This piece is the owl's own right half of the soft fur roll that frames its hard face. It must hide the edge of the face plate and stay put when a child pulls the beak with 90 N or a seam with 70 N.

Datum: the face's centre, at the back edge of the plate's skirt. The skirt's outline is two lobes of 32 mm radius, centred 30.5 mm left and right, joined by 20 mm hollows above and below. The plate's front lies 20 mm ahead of the datum in the middle and 7 mm at the sides. A clamp ring follows the same outline 0.6 mm behind the skirt, and a 2 mm cord can be sewn to your panel inside the skirt, from the datum's level to 2 mm ahead of it. The trunk's fur ends 2 mm behind the datum, in an opening about 173 mm wide, from 61 mm above the centre to 71 mm below. From there its 4 mm allowance runs on forward under your panel, to be stitched through. The left half meets yours on the centre line. We make 30,000 owls a year.

The panel has to join a wide, round opening to a small two-lobed one, and its inner edge must not slip out of the clamp.

I cut it flat as a crescent from 0.8 mm polyester plush; sewing and filling give it the roll. From the trunk's seam it swells forward, crests a little ahead of the plate's edge, then turns down beside the skirt with 0.2 mm of play. So no hard edge shows from the front.

At the bottom the cloth turns inward as a 4 mm hem, flat behind the skirt, where the clamp ring squeezes it. The hem's inner edge turns back inside the ring. With the 2 mm cord sewn along it on the hem's front, inside the skirt, cloth and cord are 2.8 mm thick and cannot pass the 0.6 mm gap, so a pull on the face ends in the cord and not only in friction.

The panel stops at the centre line, where a plain seam joins the halves at brow and chin.

The part in build123d (millimetres):

```python
"""Right face panel, as it lies in the owl: x = 0 on the centre line, z up from the seat, the face toward -y. The brief's datum is at (0, -52, 85)."""

from bisect import bisect
from functools import cache
from itertools import accumulate
from math import comb, cos, exp, hypot, pi, radians, sin, sqrt, tan
from build123d import *

CLOTH = 0.8
BODY_HALF, BODY_WAIST, BODY_TOP, BODY_BOTTOM = 110, 69, 167, -2
BODY_FRONT, BODY_BACK = 78, 74
FULL_ABOVE, FULL_BELOW, FULL_ALONG = 2.2, 2.5, 2.1  # 2 is an ellipse, more is fuller
FACE_SEAM_Y = -50
RUFF_PROUD, RUFF_ROLL, RUFF_RUN_OUT, BELLY_CREASE = 6, 9, 8, 1.0
HEM_PLAY = 0.2
HEM_WIDTH = 4
FOOT_AT = (42, -36.5, 7)
BELLY_LIFT, BELLY_LIFT_Y, BELLY_LIFT_SPREAD = 7, -35, (27, 22)  # the belly rides up over each foot
FACE_Y, EYE_Z = -52, 85
LOBE_X = 30.5
LOBE_R = 32
WAIST_R = 20
EYE_X, EYE_SEAT, SPLAY = 29, 17.5, 11  # the front is one curve, square to both eyes
FAR = 400
FACE_R = EYE_X / sin(radians(SPLAY))
FACE_TOP = EYE_SEAT + FACE_R * (1 - cos(radians(SPLAY)))
FACE = Pos(0, FACE_Y, EYE_Z) * Rot(90, 0, 0)


def slab(x=(-FAR, FAR), y=(-FAR, FAR), z=(-FAR, FAR)):
    return Solid.make_box(x[1] - x[0], y[1] - y[0], z[1] - z[0], Plane((x[0], y[0], z[0])))


def oval(angle, half, high, full):
    """The point of a superellipse in that direction."""
    r = (abs(cos(angle) / half) ** full + abs(sin(angle) / high) ** full) ** (-1 / full)
    return r * cos(angle), r * sin(angle)


def evenly(line, count):
    """Points at even steps along a polyline: a loft through uneven sections bulges."""
    run = [0, *accumulate((b - a).length for a, b in zip(line, line[1:]))]
    spots = [(bisect(run, s := run[-1] * k / count) - 1, s) for k in range(count)]
    return [*(line[i] + (line[i + 1] - line[i]) * ((s - run[i]) / (run[i + 1] - run[i])) for i, s in spots), line[-1]]


def stuffed(rings, inset, axis):
    """A loft through closed rings of points, or the room that lies inset inside it. The end rings are flat, square to axis."""
    wires, last = [], len(rings) - 1
    for j, ring in enumerate(rings):
        points = []
        for k, p in enumerate(ring):
            along = rings[min(j + 1, last)][k] - rings[max(j - 1, 0)][k]
            points.append(p + along.cross(ring[(k + 1) % len(ring)] - ring[k - 1]).normalized() * inset)
        if j in (0, last):
            level = sum(p.dot(axis) for p in points) / len(points)
            points = [p + axis * (level - p.dot(axis)) for p in points]
        wires.append(Wire([Edge.make_spline(points, periodic=True, parameters=list(range(len(points) + 1)))]))
    return Solid.make_loft(wires)


def lobe_edge(grow):
    """The half of the two-lobed outline at +x, the owl's left, from the brow to the dip under the beak."""
    hub, waist = Vector(LOBE_X, 0), Vector(0, sqrt((LOBE_R + WAIST_R) ** 2 - LOBE_X**2))
    brow, meet = Vector(0, waist.Y - WAIST_R + grow), hub + (waist - hub).normalized() * (LOBE_R + grow)
    flip = lambda p: Vector(p.X, -p.Y)
    return Wire([Edge.make_tangent_arc(brow, (1, 0), meet), Edge.make_three_point_arc(meet, (LOBE_X + LOBE_R + grow, 0), flip(meet)),
                 Edge.make_tangent_arc(flip(brow), (1, 0), flip(meet))])


def lobed(grow, z0, z1, taper=0):
    """A prism of the face's outline, grown by that much at z0."""
    halves = lobe_edge(grow), lobe_edge(grow - abs(z1 - z0) * tan(radians(taper)))
    ends = [Pos(0, 0, z) * Wire([*half.edges(), *half.mirror(Plane.YZ).edges()]) for z, half in zip((z0, z1), halves)]
    return Solid.make_loft(ends, ruled=True) if taper else Solid.extrude(Face(ends[0]), (0, 0, z1 - z0))


def cheek_z(x):
    """Height of the face plate's front, which wraps round the head in one curve."""
    return FACE_TOP - FACE_R + sqrt(FACE_R**2 - x**2)


def body_point(around, ahead):
    """On the fur: around from the crown toward +x, ahead from the side seam toward the face."""
    up = cos(around) > 0
    z, x = oval(around, BODY_TOP - BODY_WAIST if up else BODY_WAIST - BODY_BOTTOM, BODY_HALF, FULL_ABOVE if up else FULL_BELOW)
    size, y = oval(ahead, 1, 1, FULL_ALONG)
    x, y = x * size, -y * (BODY_FRONT if ahead > 0 else BODY_BACK)
    over_foot = sum(exp(-((x - s * FOOT_AT[0]) / BELLY_LIFT_SPREAD[0]) ** 2 - ((y - BELLY_LIFT_Y) / BELLY_LIFT_SPREAD[1]) ** 2) for s in (-1, 1))
    return Vector(x, y, BODY_WAIST + z * size + BELLY_LIFT * over_foot * (not up))


@cache
def ruff_line(around, side, u):
    """From the trunk over the crest of the ruff, rolled in at the fraction u of the face's edge, and down past the hem."""
    edge = lobe_edge(HEM_PLAY)
    rim, tangent = edge.position_at(u), edge.tangent_at(u)
    rim, out = Vector(side * rim.X, FACE_Y - cheek_z(rim.X) + 1, EYE_Z + rim.Y), Vector(-side * tangent.Y, 0, tangent.X)
    seam = next(p for a in range(240, 600) if (p := body_point(around, radians(a / 10))).Y <= FACE_SEAM_Y - 1)
    trunk = [p for a in range(24, 60) if (p := body_point(around, radians(a))).Y > seam.Y + 0.5]
    span, forward = hypot(seam.X - rim.X, seam.Z - rim.Z), Vector(0, -RUFF_PROUD, 0)
    lead, crest = seam + (seam - trunk[-1]).normalized() * span * 0.3, rim + out * min(RUFF_ROLL, span / 3) + forward
    guide = [seam, lead, (crest + Vector(lead.X, (lead.Y + crest.Y) / 2, lead.Z)) / 2, crest, rim + forward, rim]
    roll = [sum((g * (comb(5, i) * t**i * (1 - t) ** (5 - i)) for i, g in enumerate(guide)), Vector(0, BELLY_CREASE * sin(pi * t) ** 2 * (u == 1), 0))
            for t in (j / 60 for j in range(61))]
    return [*trunk[-12:], *roll, Vector(rim.X, FACE_Y + RUFF_RUN_OUT, rim.Z)]


@cache
def plush_ruff(inset, count=64):
    """The front of the body, with the hollow in which the face lies."""
    lines = [evenly(ruff_line(2 * pi * k / count, 1 if k <= count / 2 else -1, min(k, count - k) * 2 / count), 26) for k in range(count)]
    rings = [[ring[(-count // 8 - k) % count] for k in range(count)] for ring in zip(*lines)]
    with BuildPart() as ruff:
        # the floor makes the hem; on the pad its corner is eased, as the cloth cannot follow a sharp one
        add(FACE * lobed(HEM_PLAY + inset + 2, -RUFF_RUN_OUT - 1, 0.2 * inset))
        if inset:
            add(FACE * lobed(HEM_PLAY + 0.2 * inset, -inset, 0.3 * inset, -45), mode=Mode.SUBTRACT)
        add(stuffed(rings, inset, Vector(0, 1, 0)))
    return ruff.part


@cache
def make_left_face_panel():
    with BuildPart() as part:
        add(plush_ruff(0))
        add(slab(y=(-FAR, FACE_SEAM_Y)), mode=Mode.INTERSECT)
        add(plush_ruff(CLOTH), mode=Mode.SUBTRACT)
        # the hem's inner edge turns back inside the clamp's rim
        add(FACE * lobed(HEM_PLAY - HEM_WIDTH + CLOTH, -CLOTH / 2, FACE_Y - FACE_SEAM_Y))
        add(FACE * lobed(HEM_PLAY - HEM_WIDTH, -10, 1), mode=Mode.SUBTRACT)
        # the centre seam's allowances lie open in the ruff's fibre and are left off
        add(slab(x=(0, FAR)), mode=Mode.INTERSECT)
    return part.part


result = mirror(make_left_face_panel(), Plane.YZ)
```
